This is the fixed housing of a hand-wound trailer jack. A leg slides out of its lower end, and a cap on top takes the screw's thrust. Heights are from the tube's lower end.
- It passes through a 58.2 mm hole in the trailer's coupler.
- A 50.8 mm round leg slides inside. Its top end is at 463 mm wound in and at 107 mm wound out.
- The cap's flat underside is at 489 mm. Outside 43 mm diameter it slopes down at 13°.
- A steel key, 5 mm in diameter and 80 mm long, is fixed against the bore from 10 to 90 mm. Presses can't form the tube itself.
- A mounting plate is fixed round it at 205 mm. Between plate and cap it carries 13.3 kN of tension.
- An oil can's spout must reach the screw when the leg is out.
- Outdoor use; 100,000 a year.

The coupler's hole and the leg set both diameters. Welded tube in S235, 57.15 mm with a 2.7 mm wall, clears the hole by 1.05 mm and leaves a 51.75 mm bore, 0.95 mm over the leg. The tube is ordered with its inside weld bead cut down to 0.25 mm at most, which leaves 0.7 mm there; an untrimmed bead can stand higher than the whole gap and jam the leg. Stress is low: 13,300 N on about 446 mm² at the oil hole is 30 MPa.

The tube is sawn, and its top is faced to the cap's 13° slope, so the cap centres itself. The bore's edge is then at 488 mm. A 1.2 mm chamfer outside gives the cap's weld room.

Three 6 mm holes are drilled in line on one side. Those at 25 and 75 mm are for plug-welding the key from outside. The one at 453 mm lets a spout through to the screw; wound in, the leg's wall stands between them.

The part in OpenSCAD (millimetres):

```openscad
// Outer tube.

$fn = 96;

TUBE_D = 57.15; // 2 1/4 in, for the 2.29 in hole of an A-frame coupler
TUBE_L = 488;
TUBE_WALL = 2.7;
WELD_PREP = 1.2; // the top is faced to the cap's slope; the weld fills its chamfer and the corner under the cap's rim
KEY_L = 80;
KEY_HIGH = 10;
PLUG_SPAN = 50; // two plug holes, and an oil hole where a spout reaches the thread once the leg is out
OIL_DROP = 35;
BACK_HOLE = 6;
CAP_SLOPE = 13;
BACK_HOLES = [KEY_HIGH + (KEY_L - PLUG_SPAN) / 2, KEY_HIGH + (KEY_L + PLUG_SPAN) / 2, TUBE_L - OIL_DROP];

outside = TUBE_D / 2;
land = TUBE_WALL - WELD_PREP;
root = TUBE_L - land * tan(CAP_SLOPE);

module tube() {
    rotate_extrude()
        polygon([
            [outside - TUBE_WALL, 0],
            [outside, 0],
            [outside, root - WELD_PREP],
            [outside - WELD_PREP, root],
            [outside - TUBE_WALL, TUBE_L],
        ]);
}

module holes() {
    for (z = BACK_HOLES)
        translate([0, outside, z])
            rotate([90, 0, 0])
                cylinder(d = BACK_HOLE, h = 4 * TUBE_WALL, center = true);
}

difference() {
    tube();
    holes();
}
```
